Above the electronics of a classroom rover, this part carries a battery box of 125 g and comes off at the repair bench whenever the boards must be reached. It rests on two hexagonal posts, 4.7 mm across flats with M3 threads and 54 mm apart; from the midpoint between them, the box, 64 mm wide, stands from 8.5 to 77 mm ahead and is stuck down by tape 26 mm wide along the centre line. A soft lithium cell lies below on the left: its rounded upper edge runs from 13 to 49 mm ahead, 20 to 22 mm from the centre line, and comes 0.2 mm higher than the posts' tops, and nothing may press on it. The yearly need is 4,000, and there are no supports at the front.

A flat plate is enough: 125 g at 43 mm from the posts is only 1.23 × 43 = 53 N mm. I cut it by laser from 1.5 mm 5052-H32 and anodise it; a flat part at 4,000 a year needs no tool. It is 70 x 82.5 mm with round corners, so the box stands wholly on it.

The posts' screws pass through one cross slot, 59 x 3.2 mm, which forgives errors in their spacing. A second cross slot lies at the front, and seven long slots run between the two, 9.8 mm apart.

The lithium cell would touch a plain plate, so the slot above it widens to 11 x 41 mm. The cell's edge then stands in the opening, and the tape passes beside it.

The weak place is at the posts, where the slot leaves 3.4 mm of metal behind the screws. The box's weight is no trouble there, but a hard push on the front end has to be tested.

CAD program (FreeCAD, mm):

```python
"""Top plate, centred on the origin, with its underside at z = 0, its front toward -y and its left at +x.

The constants that end in _Y count from a line 7.5 mm behind the posts; in the finished solid the posts stand at y = 36.25.
"""

import FreeCAD as App
import Part
from FreeCAD import Vector

SHEET = 1.5
SLOT_W, SLOT_R = 3.2, 0.4
CROSS_SLOT_Y = -7.5
CROSS_SLOT_L = 58
TOP_W, TOP_L, TOP_R, TOP_REAR_Y = 70, 82.5, 4, -2.5
TOP_SLOTS, TOP_SLOT_PITCH, TOP_SLOT_L = 7, 9.8, 62
RELIEF, RELIEF_Y = (11, 41), -39  # one slot widens over the lithium cell, so that the plate never bears on it
TOP_Y = TOP_REAR_Y - TOP_L / 2


def rounded_box(width, length, radius, x=0, y=0):
    """A block as thick as the sheet, centred on (x, y), with its upright edges rounded."""
    box = Part.makeBox(width, length, SHEET, Vector(x - width / 2, y - length / 2, 0))
    upright = [e for e in box.Edges if abs(e.Vertexes[0].Z - e.Vertexes[1].Z) > SHEET / 2]
    return box.makeFillet(radius, upright)


plate = rounded_box(TOP_W, TOP_L, TOP_R)

cuts = []
for side in (-1, 1):
    cuts.append(rounded_box(CROSS_SLOT_L + 1, SLOT_W, SLOT_R, y=side * (CROSS_SLOT_Y - TOP_Y)))
for i in range(TOP_SLOTS):
    cuts.append(rounded_box(SLOT_W, TOP_SLOT_L, SLOT_R, x=(i - (TOP_SLOTS - 1) / 2) * TOP_SLOT_PITCH))
cuts.append(rounded_box(*RELIEF, SHEET, x=2 * TOP_SLOT_PITCH, y=RELIEF_Y - TOP_Y))

for tool in cuts:
    plate = plate.cut(tool)

result = plate.removeSplitter()
Part.show(result)
```
